When the cleaner is in a pocket, this lid keeps dust out of the cap's plug opening. Thumb it open and it must fold right back, out of the way of a plug.

Sizes in mm, x across, y along the tool, z deep. The cap's top face is at y 207.3, 10.5 (x) by 15 (z), with an opening of 7.8 x 12.8. On its -x side a clip, 5.2 wide in z and 1.5 in outer radius, has its centre at x -6.15, y 209; its bore is 1.52 and its throat 1.3. The clip's foot covers the top face in to x -3.95. On the cap's rear face, z -7.5, a catch stands 2.3 high, at its foot from x -2.7 to 0.5, y 194 to 196, with its steeper side against opening. The lid turns in the x-y plane. Total height is limited to y 212. It is opened hundreds of times; 100,000 are needed each year.

The lid swings sideways across the cap, so a catch on the cap's rear face can hold it if the lid has a leg that sweeps past. That gives an L-shaped piece: a plate 2.5 thick over the opening and a leg that reaches down to y 190.5.

It is moulded in polypropylene, which takes repeated bending, and is drawn along the leg. The leg runs 1.5 behind the cap at its root and, with its draft, 1.6 at the catch, so the 2.3 catch bends it out by 0.7. About 1.5 thick and 11.3 long to the catch's upper edge, it strains 1.5 x 1.5 x 0.7/11.3² = 1.2%. A groove then drops over the catch and lets the leg relax. The leg's end is thickened outward as a thumb grip.

Two cheeks, 5.4 apart, carry a 1.6 pin that snaps through the clip's throat. In the 1.52 bore it turns with light friction, so the lid stays where it is put. The pin sits flush with the plate's top, so the open lid folds flat against the cap's side.

The part in FreeCAD (millimetres):

```python
"""Lid."""

from math import cos, radians, sin, tan
import FreeCAD as App
import Part
from FreeCAD import Vector

RIB_DRAFT = 0.6
PLAY = 0.2
FIT = 0.05
CAP_W = 10.5
CAP_D = 15
CAP_TOP = 207.3
LID_T = 2.5
MOUTH = (7.8, 12.8, 3)
PIVOT_D = 1.6
KNUCKLE_W = 5.2
HINGE_W = 8.4
PIVOT = (-(CAP_W + PIVOT_D) / 2 - 0.1, CAP_TOP + LID_T - PIVOT_D / 2)
LEG_END, LEG_GAP = 190.5, 1.5
LEG_BACK = [(CAP_TOP + LID_T, 3), (195, 3.15), (191.4, 4.5)]  # the leg's outer face: y, and how far behind the cap
CATCH_AT = (-2.5, 194)
GROOVE_TOP = 197
CATCH = [(-0.2, 0), (-0.2, 1.5), (0.75, 2.3), (1.1, 2.3), (3, 1.4), (3, 0)]  # across, and how far behind the cap


def polar(r, angle, centre=(0, 0)):
    return centre[0] + r * cos(radians(angle)), centre[1] + r * sin(radians(angle))


def prism(points, direction):
    return Part.Face(Part.makePolygon([*points, points[0]])).extrude(direction)


def rectangle(x, y, z, w, d):
    corners = [(-w / 2, -d / 2), (w / 2, -d / 2), (w / 2, d / 2), (-w / 2, d / 2), (-w / 2, -d / 2)]
    return Part.makePolygon([Vector(x + dx, y, z + dz) for dx, dz in corners])


back, lean = -CAP_D / 2, (CAP_TOP - LEG_END) * tan(radians(RIB_DRAFT))
leg = [*LEG_BACK, (LEG_END, LEG_BACK[-1][1] - 0.9), (LEG_END, LEG_GAP + lean), (CAP_TOP, LEG_GAP)]

# plate and leg
profile = [(CAP_TOP, CAP_D / 2), (CAP_TOP + LID_T, CAP_D / 2), *[(y, back - out) for y, out in leg]]
lid = prism([Vector(-CAP_W / 2, y, z) for y, z in profile], Vector(CAP_W, 0, 0))

# draft on the leg's edges
for side in (1, -1):
    wedge = prism(
        [
            Vector(side * CAP_W / 2, CAP_TOP, 0),
            Vector(side * (CAP_W / 2 - lean), LEG_END, 0),
            Vector(side * CAP_W / 2, LEG_END, 0),
        ],
        Vector(0, 0, -CAP_D),
    )
    lid = lid.cut(wedge)

# groove into which the cap's catch drops
groove_w, groove_d = CATCH[-1][0], CATCH[2][1] + FIT
groove_l = GROOVE_TOP - LEG_END
spread = 2 * groove_l * tan(radians(RIB_DRAFT))
groove_x, groove_z = CATCH_AT[0] + groove_w / 2, back - groove_d / 2
groove = Part.makeLoft(
    [
        rectangle(groove_x, GROOVE_TOP, groove_z, groove_w, groove_d),
        rectangle(groove_x, LEG_END, groove_z, groove_w + spread, groove_d + spread),
    ],
    True,
)
lid = lid.cut(groove)

# two cheeks carry the pin, flush with the top, so that the lid folds flat against the cap
profile = [(-CAP_W / 2, CAP_TOP), (-CAP_W / 2, CAP_TOP + LID_T), *[polar(PIVOT_D / 2, a, PIVOT) for a in (90, 235)]]
cheeks = prism([Vector(x, y, -HINGE_W / 2) for x, y in profile], Vector(0, 0, HINGE_W))
knuckle_gap = Part.makeBox(
    CAP_W - MOUTH[0] / 2, LID_T, KNUCKLE_W + PLAY, Vector(-CAP_W, CAP_TOP, -(KNUCKLE_W + PLAY) / 2)
)
pin = Part.makeCylinder(PIVOT_D / 2, HINGE_W, Vector(*PIVOT, -HINGE_W / 2))

result = lid.fuse(cheeks).removeSplitter().cut(knuckle_gap).fuse(pin).removeSplitter()
Part.show(result)
```
